- Job: carry and shield the tilting camera on the nose of a small racing quadcopter.
- Datum: floor under the motors' centre; x left, y aft, z up, mm. The deck's top is z 23.
- Deck: M2 threads at (±12.2, −38.5), driven from above. 2 mm thread-forming screws come up at (±12.2, −59) and stand 4.8 above the deck. The deck is open under the camera, 19.6 wide from y −63 to −42 and 14 wide from there to −39.5, so the camera can dip into it.
- Camera: pivot at y −53, z 30; 19 wide; corners swing 12.5. Lens 12.6 across, its front 11.5 from the pivot. View from 15 to 45 degrees up at least.
- Two camera mounts on the pivot axis: shank 7.7 across with a flat 3.35 above the axis; 9.5 heads begin at x ±14. They are glued into the box with the camera clamped between them, and need 0.3 under each head for the prints' scatter.
- Propeller discs: 76 across, about (±59, −42.5), from z 37 up.
- Battery pad starts at y −32.5.
- Load: 30 N up under the nose, at y −70.6.
- Outdoors, sun, hot cars; 100 a year.

The propellers pass close on both sides, so the box narrows toward the nose and stays 4 mm clear of the discs. It is printed upright in ASA with 1.5 mm walls; the supports under the roof come out through the open bottom.

The lens window is an oval slot 14.6 mm wide, 1 mm clear of the lens on each side. Its ends stop the lens at 10 and 84 degrees, which covers the range asked for.

Thick pads behind the mounts run down to the deck. Keyed holes in them stop the mounts from turning when the camera screws are tightened.

Knocks under the nose pry the box up about its rear edge. The rear screws alone would see 30 x 37.6 / 5.5 = 205 N; the nose screws, 26 mm from that edge, would see 43 N. So the nose pair takes most of the knock. The rear screws sit at the foot of bored columns on a 2.4 mm flange. The nose screws cut their own threads in 1.7 mm pilot holes.

The model, in FreeCAD:

```python
"""Camera box."""

import math

import FreeCAD as App
import Part
from FreeCAD import Vector

DECK = 23
SIDES = (1, -1)
HULL_X = 22.5
POST_D, PILOT_D, PILOT_L = 4.6, 1.7, 6  # for thread-forming screws
M2_CLEAR = 2.2
BOX_REAR_Y, BOX_WALL = -33, 1.5
BOX_ROWS = [(0, 18, 14.6, -60.6, -74.6, 5), (5, 18, 14.5, -60.6, -72.6, 6), (10, 18, 14.3, -60.4, -70, 7), (14, 17.9, 13.9, -59.7, -67.3, 8),
            (17, 17.4, 13.1, -58.4, -64.2, 9), (19.3, 16.2, 11.7, -56.6, -60.8, 10), (21.3, 14, 9.3, -53.8, -56.2, 11)]
CHEEK_R = 5
ROOF_H, ROOF_STEP, ROOF_STEP_YS = 21.1, 0.2, (-35, -38.5, -41, -43.5, -46.5, -50, -53)
BOX_SCREWS = [(s * 12.2, -38.5) for s in SIDES]
BOX_BORE_D, BOX_COLUMN_D, BOX_FLANGE = 5.2, 7.2, 2.4
NOSE_SCREWS = [(s * 12.2, -59) for s in SIDES]
TILT_Y, TILT_Z, TILT_MIN, TILT_MAX = -53, 30, 10, 84
LENS_WINDOW_D, SILL_Y, SILL_H = 14.6, -64.6, 6
MOUNT_D = 9.5
MOUNT_SHANK_D = 8
MOUNT_FLAT = 3.5
MOUNT_SEAT_X = 14
MOUNT_BOSS_D, MOUNT_BOSS_X, MOUNT_PLAY = 12.4, 12, 0.3
LENS_D = 12.6
LENS_FRONT = 11.5


def sin(a):
    return math.sin(math.radians(a))


def cos(a):
    return math.cos(math.radians(a))


def rounded(corners, z):
    """A level wire from corners (x, y, radius)."""
    points = [Vector(x, y, z) for x, y, _ in corners]
    ends, arcs = [], []
    for i, (_, _, r) in enumerate(corners):
        p = points[i]
        if not r:
            ends.append((p, p))
            arcs.append(None)
            continue
        u = (points[i - 1] - p).normalize()
        v = (points[(i + 1) % len(points)] - p).normalize()
        half = u.getAngle(v) / 2
        start, end = p + u * (r / math.tan(half)), p + v * (r / math.tan(half))
        middle = p + (u + v).normalize() * (r / math.sin(half) - r)
        ends.append((start, end))
        arcs.append(Part.Arc(start, middle, end).toShape())
    edges = []
    for i, arc in enumerate(arcs):
        if arc:
            edges.append(arc)
        edges.append(Part.LineSegment(ends[i][1], ends[(i + 1) % len(ends)][0]).toShape())
    return Part.Wire(edges)


def both_sides(half):
    """The corners of one side, and back along the other."""
    return half + [(-x, y, r) for x, y, r in reversed(half) if x]


def side_prism(corners, x):
    """A prism from -x to x with the corners (y, z)."""
    points = [Vector(-x, y, z) for y, z in corners]
    return Part.Face(Part.makePolygon(points + points[:1])).extrude(Vector(2 * x, 0, 0))


def corner_block(x, y, end, d, height):
    """A boss that runs from a screw into the side wall and into the wall of that end."""
    x0, y0, x1, y1 = x - math.copysign(d / 2, x), y - end * d / 2, x + math.copysign(15, x), y + end * 15
    plan = rounded([(x0, y0, d / 2), (x1, y0, 0), (x1, y1, 0), (x0, y1, 0)], DECK - 1)
    return Part.Face(plan).extrude(Vector(0, 0, height))


def box_section(height, rear_x, cheek_x, cheek_y, nose_y, nose_r, wall=0):
    """A level section of the camera box, which runs on 2 mm past its rear face."""
    corners = [(0, nose_y + 1.3 * wall, nose_r - wall), (cheek_x - wall, cheek_y + 0.6 * wall, CHEEK_R - wall), (rear_x - wall + 0.2, BOX_REAR_Y + 2, 0)]
    return rounded(both_sides(corners), DECK + height)


def loft(sections):
    return Part.makeLoft(sections, True, False, False, 8)


LENS_PLAY = math.degrees(math.asin(LENS_WINDOW_D / 2 / math.hypot(LENS_FRONT, LENS_D / 2)) - math.atan(LENS_D / 2 / LENS_FRONT))


def make_room():
    roof = DECK + ROOF_H
    room = loft([box_section(h - 0.1 if h == 0 else h - (h > 15) * (h - 15) / 5, *rest, wall=BOX_WALL) for h, *rest in BOX_ROWS])
    rear_y = BOX_REAR_Y - BOX_WALL
    ceiling = [(y, roof - BOX_WALL + 0.07 * (y - BOX_REAR_Y)) for y in (rear_y, -80)]
    room = room.common(side_prism([(rear_y, DECK - 1), *ceiling, (-80, DECK - 1)], HULL_X))
    # Screw columns, the sill that stops the lens and the pads behind the mounts stay
    for x, y in BOX_SCREWS:
        room = room.cut(corner_block(x, y, 1, BOX_COLUMN_D, ROOF_H + 1))
    for x, y in NOSE_SCREWS:
        room = room.cut(corner_block(x, y, -1, POST_D, PILOT_L + 2))
    room = room.cut(Part.makeBox(10, 10, SILL_H + 1, Vector(-5, SILL_Y - 10, DECK - 1)))
    for s in SIDES:
        x, r = s * MOUNT_BOSS_X, MOUNT_BOSS_D / 2
        front, rear = Vector(x, TILT_Y - r, TILT_Z), Vector(x, TILT_Y + r, TILT_Z)
        arch = Part.Arc(front, Vector(x, TILT_Y, TILT_Z + r), rear).toShape()
        legs = Part.makePolygon([rear, Vector(x, TILT_Y + r, DECK - 1), Vector(x, TILT_Y - r, DECK - 1), front])
        room = room.cut(Part.Face(Part.Wire([arch, *legs.Edges])).extrude(Vector(s * 5, 0, 0)))
    return room


def make_camera_box():
    low, high = TILT_MIN + LENS_PLAY, TILT_MAX - LENS_PLAY
    roof = DECK + ROOF_H
    box = loft([box_section(*row) for row in BOX_ROWS])
    # The roof falls toward the nose in shallow steps
    steps = [p for k, y in enumerate(ROOF_STEP_YS) for p in ((y, roof - k * ROOF_STEP), (y, roof - (k + 1) * ROOF_STEP))]
    box = box.common(side_prism([(BOX_REAR_Y, DECK - 1), (BOX_REAR_Y, roof), *steps, (-80, steps[-1][1]), (-80, DECK - 1)], HULL_X))
    box = box.cut(make_room())
    # Oval lens window
    for angle in (low, high):
        box = box.cut(Part.makeCylinder(LENS_WINDOW_D / 2, 25, Vector(0, TILT_Y, TILT_Z), Vector(0, -cos(angle), sin(angle))))
    wedge = [(TILT_Y, TILT_Z), *[(TILT_Y - 25 * cos(a), TILT_Z + 25 * sin(a)) for a in (low, high)]]
    box = box.cut(side_prism(wedge, LENS_WINDOW_D / 2 + 0.02))
    # Keyed seats for the mounts
    box = box.cut(mount_shank())
    for s in SIDES:
        seat = Vector(s * (MOUNT_SEAT_X - MOUNT_PLAY), TILT_Y, TILT_Z)
        box = box.cut(Part.makeCylinder(MOUNT_D / 2 + 0.4, 5, seat, Vector(s, 0, 0)))
    for x, y in BOX_SCREWS:
        box = box.cut(Part.makeCylinder(M2_CLEAR / 2, ROOF_H + 1, Vector(x, y, DECK - 1)))
        box = box.cut(Part.makeCylinder(BOX_BORE_D / 2, ROOF_H - BOX_FLANGE, Vector(x, y, DECK + BOX_FLANGE)))
    for x, y in NOSE_SCREWS:
        box = box.cut(Part.makeCylinder(PILOT_D / 2, PILOT_L, Vector(x, y, DECK)))
    return box.removeSplitter()


def mount_shank():
    r = MOUNT_SHANK_D / 2
    half_flat = math.sqrt(r ** 2 - MOUNT_FLAT ** 2)
    start = Vector(-HULL_X, TILT_Y - half_flat, TILT_Z + MOUNT_FLAT)
    end = Vector(-HULL_X, TILT_Y + half_flat, TILT_Z + MOUNT_FLAT)
    arc = Part.Arc(start, Vector(-HULL_X, TILT_Y, TILT_Z - r), end).toShape()
    flat = Part.LineSegment(end, start).toShape()
    return Part.Face(Part.Wire([arc, flat])).extrude(Vector(2 * HULL_X, 0, 0))


result = make_camera_box()
Part.show(result)
```
